Stiffen the back of a press's C-frame. Datum is the press axis, and distances run backward from it.

The steel column is 25 mm thick, 116 mm wide and 418 mm tall, with its back face at 95 mm. It stands on a foot that runs back to 216 mm and carries a head that runs back to 167 mm. On the foot, 20 mm counterbores for screws lie 38 mm to each side of the centre plane; keep them open to a key from above.

The cylinder pushes the head up with 3.9 kN on the axis while the foot is held. The head may tip by 1 mrad at most, or the tool bites unevenly. The frame is painted and stands indoors. Twelve a year.

The bare column is strong enough but too limp. Its centre is 82.5 mm behind the axis, so it bends with 324 N m, and with I = 151,000 mm⁴ over 418 mm it tips the head by 4.3 mrad.

A single plate on edge, on the centre plane, fixes this with little steel. I make it 20 mm thick, 113 mm deep at the foot and 64 mm at the head. At the top, the weakest section, rib and column together have I = 2.35 million mm⁴. Even if that held all the way down, the tip would be 0.32 mrad. The stress at the rib's back edge there is about 9 MPa.

The sloping back ends 8 mm short of both foot and head, which leaves room for a fillet weld. At 10 mm either side of centre, the rib stays 18 mm clear of the counterbores. It is laser-cut from S235 with its rim broken, then welded in.

The model, in FreeCAD:

```python
"""Press rib. In the station's frame the press axis stands at x = 355, and x runs backward from it.
The finished solid's origin is the middle of its underside, 151.5 behind the axis on top of the foot."""

import FreeCAD as App
import Part
from FreeCAD import Vector

PRESS_RIB = [(450, 837), (563, 837), (514, 1255), (450, 1255)]

origin = Vector((450 + 563) / 2, 0, 837)
thick = 20

points = [Vector(x, -thick / 2, z) - origin for x, z in PRESS_RIB]
outline = Part.makePolygon(points + points[:1])

result = Part.Face(outline).extrude(Vector(0, thick, 0))
Part.show(result)
```
